A gas torch works to the right of a climbing carriage and comes within 200 mm of it. This shield keeps heat and slag from the rollers and pinion under the chassis, an aluminium plate 309 mm long. Measure from the chassis's right edge and underside. Other parts under the plate begin 21 mm in from the edge, and magnet knobs pass 83 mm below the underside. The side of a sheet hood laps 11 mm down over the shield's outside. It needs two M3 threads there, 6.5 mm below the underside, at 11.5 and 94.5 mm from the chassis's upper end. Apart from heat and the hood's screws there is no load. Yearly need: 150.

Slag and radiant heat call for steel, and stiffness hardly matters, so 1.5 mm galvanised sheet with a single bend does the job and needs no paint.

The wall hangs 63 mm below the chassis. That leaves 20 mm over the magnet knobs. It is 306 mm long, almost the full length of the chassis, and its two free corners are rounded to 10 mm.

The flange turns inward by 20 mm, 1 mm short of the nearest part, and takes three M4 screws up into the chassis. The wall stays flush with the chassis's edge, so the hood can lie over it.

At 1.5 mm the sheet is too thin for a good M3 thread, so the hood's screws get clinch nuts in 4.2 mm holes. Those holes end only 1.4 mm from the bend and would be pulled oval by it. They are drilled after bending.

CAD program (build123d, mm):

```python
"""Heat shield. x = 0 is the chassis's right edge and z = 0 its underside; y runs toward its upper end, which lies at y = 251.5."""

from collections import namedtuple
from build123d import *

LEFT = (-1, 0, 0)
UP = (0, 1, 0)
BACK = (0, 0, -1)
UNDER = (Align.CENTER, Align.CENTER, Align.MAX)
PIPE_D, INLET_D = 9.73, 12  # G1/8 pipe thread; M12 x 1.25 union of 6.3 mm gas hose (GOST 1078)
PITCH = {3: 0.5, 4: 0.7, 5: 0.8, 6: 1, 8: 1.25, 10: 1.5, 22: 1.5, PIPE_D: 0.907, INLET_D: 1.25}
CLEAR = {3: 3.4, 4: 4.5, 5: 5.5, 6: 6.6, 8: 9}
LEAD_IN, POINT = 0.3, 0.3  # chamfer at tapped and reamed mouths; a drill's point for each mm of diameter
COVER_GAP = 0.25
CLINCH_D = 4.2
SKIN_T = 1.21
SHEET_T = 1.52
COVER_W = 240
CHASSIS_H = 143
CHASSIS_X = COVER_W / 2 - SKIN_T - COVER_GAP
SKIRT_SCREWS, SKIRT_H = (157, 240), 136.5
BAR_V = 57
SIDE_L = 226
SIDE_TOP = 250
SHIELD_H, SHIELD_FLANGE, SHIELD_SCREW_X, SHIELD_SCREWS = 63, 20, 106, (-15, 97, 200)
Holes = namedtuple("Holes", "kind d at way depth blind sink pitch", defaults=(False, None, None))
SHIELD_HOLES = [
    Holes("drill", CLINCH_D, [(0, v, SKIRT_H - CHASSIS_H) for v in SKIRT_SCREWS], LEFT, SHEET_T),
    Holes("drill", CLEAR[4], [(SHIELD_SCREW_X - CHASSIS_X, v, 0) for v in SHIELD_SCREWS], BACK, SHEET_T)]


def core(d, pitch=None):
    """The tap drill for a thread."""
    return round(d - (pitch or PITCH[d]) + 0.01, 1)


def drill(*table):
    """Cuts a hole table into the part that is being built."""
    for holes in table:
        r, depth, sunk = holes.d / 2, holes.depth, dict(align=UNDER, mode=Mode.SUBTRACT)
        planes = [Plane(p, z_dir=-Vector(holes.way)) for p in holes.at]
        with Locations(*(p.offset(0.5) for p in planes)):
            Cylinder(r, depth + 0.5, **sunk)
        with Locations(*planes):
            if holes.kind == "countersunk":
                Cone(r, holes.sink / 2, holes.sink / 2 - r, **sunk)
            elif holes.sink:
                Cylinder(holes.sink[0] / 2, holes.sink[1], **sunk)
            if holes.kind in ("tap", "ream") and depth > 2:
                Cone(r, r + LEAD_IN, LEAD_IN, **sunk)
            if holes.blind and holes.kind != "flat":
                if holes.kind == "tap":
                    r, depth = core(holes.d) / 2, depth + 2.5 * PITCH[holes.d]
                elif holes.kind == "ream":
                    r, depth = round(holes.d - 0.2, 1) / 2, depth + 1
                Cylinder(r, depth, **sunk)
                with Locations((0, 0, -depth)):
                    Cone(0, r, 2 * r * POINT, **sunk)


def rounded(corners, plane=Plane.XY):
    """A polygon of (a, b) or (a, b, corner radius)."""
    with BuildSketch(plane) as sketch:
        turn = sum(p[0] * q[1] - p[1] * q[0] for p, q in zip(corners, corners[1:] + corners[:1]))
        Polygon(*(c[:2] for c in corners[::1 if turn > 0 else -1]), align=None)
        for a, b, radius in (c for c in corners if len(c) > 2):
            fillet(sketch.vertices().sort_by_distance((a, b, 0))[0], radius)
    return sketch.sketch


def folded(path, t, plane):
    """The section of sheet t thick that lies to the left of path; every inside radius is t."""
    points = [Vector(*p) for p in path]
    ways = [(b - a).normalized() for a, b in zip(points, points[1:])]
    near, far = [], []
    for p, before, after in zip(points, ways[:1] + ways, ways + ways[-1:]):
        across = Vector(-before.Y - after.Y, before.X + after.X) / (1 + before.dot(after))
        turn = before.cross(after).Z
        radii = [(), ()] if abs(turn) < 1e-6 else [(2 * t,), (t,)][::1 if turn > 0 else -1]
        near.append((p.X, p.Y, *radii[0]))
        far.append((p.X + across.X * t, p.Y + across.Y * t, *radii[1]))
    return rounded(near + far[::-1], plane)


bottom = BAR_V - SIDE_L / 2
with BuildPart() as shield:
    extrude(folded([(0, -SHIELD_H), (0, 0), (-SHIELD_FLANGE, 0)], SHEET_T, Plane.XZ.offset(-bottom)), SIDE_TOP - bottom, dir=UP)
    fillet(shield.edges().filter_by(Axis.X).group_by(Axis.Z)[0], 10)
    drill(*SHIELD_HOLES)

result = shield.part
```
